This is the end section of a coil cart's deck, above the drive. Measure from the middle of its seam with the middle deck plate (2,100 wide, 20 thick), outward to the cart's end.

- Below it: cross webs 15 thick at 30, 630 and 1,230; the end beam's outer face at 1,830.
- On it: a loose saddle, 1,580 x 1,000, centred at 1,050, with up to 28 t.
- Motor brake, 240 across: axis at 220 and 400 below the deck, 415 to 510 to the left as you look outward. A hand must reach it from above.
- Cover over that access: 460 across the cart, 380 along, centred at 230 and 400 to the left. Two M8 screws, 210 either side of its centre.
- Alarm under the deck, centred at 1,710: three M6 screws on a radius of 77, one pointing outward.

The frame is welded, then painted. We need 40 a year.

The plate has to carry a saddle, close the frame and let a hand through to the brake. It is cut from S355, 2,100 x 1,830, and 20 thick to match the plate it is butt welded to.

The access opening is 380 x 340. That leaves the cover a seat 40 wide at its sides, where the screws are, and 20 at its ends. The opening starts 60 from the seam, which keeps it 22 clear of the first cross web. Its corners have a radius of 40, so that they do not start cracks in a loaded deck.

The two M8 threads go right through. The alarm's M6 holes are blind, drilled 14 deep from below, so no scale or water comes through the deck there. All five are tapped after welding, when the plate no longer moves.

The model, in build123d:

```python
"""Deck drive end. The brake is released, set and relined through its opening.
The origin is the middle of the plate, 915 outward from the seam and halfway through the thickness; y points outward, x to the right as you look outward, and z up."""

from math import cos, radians, sin, tan
from build123d import *

DECK_L = 7200
DECK_W = 2100
PLATE = 20
SEAM_Y = 1770
BRAKE_HATCH_AT = (400, -2000)
BRAKE_OPENING = (380, 340)
BRAKE_HATCH_SCREW = 210
ALARM_Y = 3480
ALARM_SCREW_R = 77
PITCH = {4: 0.7, 5: 0.8, 6: 1, 8: 1.25, 10: 1.5, 12: 1.75, 16: 2, 20: 2.5, 24: 3}
ALARM_TAP = (6, 11, 14)
DOWN = (Align.CENTER, Align.CENTER, Align.MAX)
EZ = Vector(0, 0, 1)


def ring(radius, count, start=0):
    return [(radius * cos(radians(start + k * 360 / count)), radius * sin(radians(start + k * 360 / count))) for k in range(count)]


def through(d):
    Cylinder(d / 2, 200, mode=Mode.SUBTRACT)


def drilled(d, depth):
    """A blind hole with its drill point, down from the current locations."""
    Cylinder(d / 2, depth, align=DOWN, mode=Mode.SUBTRACT)
    with Locations((0, 0, -depth)):
        Cone(0, d / 2, d / 2 / tan(radians(59)), align=DOWN, mode=Mode.SUBTRACT)


def tapped(d, length, depth, pitch=None):
    Cylinder(d / 2, length, align=DOWN, mode=Mode.SUBTRACT)
    drilled(d - (pitch or PITCH[d]), depth)


DECK_END_L = DECK_L / 2 - SEAM_Y
ALARM_HOLES = [(x, ALARM_Y - SEAM_Y - DECK_END_L / 2 + y, -PLATE / 2) for x, y in ring(ALARM_SCREW_R, 3, 90)]


def make_deck_end():
    with BuildPart() as part:
        Box(DECK_W, DECK_END_L, PLATE)
        with Locations(*[Plane(spot, z_dir=-EZ) for spot in ALARM_HOLES]):
            tapped(*ALARM_TAP)
    return part.part


BRAKE_OPENING_AT = (-BRAKE_HATCH_AT[0], -BRAKE_HATCH_AT[1] - SEAM_Y - DECK_END_L / 2)
BRAKE_HATCH_HOLES = [(BRAKE_OPENING_AT[0] + s * BRAKE_HATCH_SCREW, BRAKE_OPENING_AT[1]) for s in (-1, 1)]

with BuildPart() as part:
    add(make_deck_end())
    with BuildSketch(), Locations(BRAKE_OPENING_AT):
        RectangleRounded(*BRAKE_OPENING, 2 * PLATE)
    extrude(amount=PLATE, both=True, mode=Mode.SUBTRACT)
    with Locations(*BRAKE_HATCH_HOLES):
        through(8)

result = part.part
```
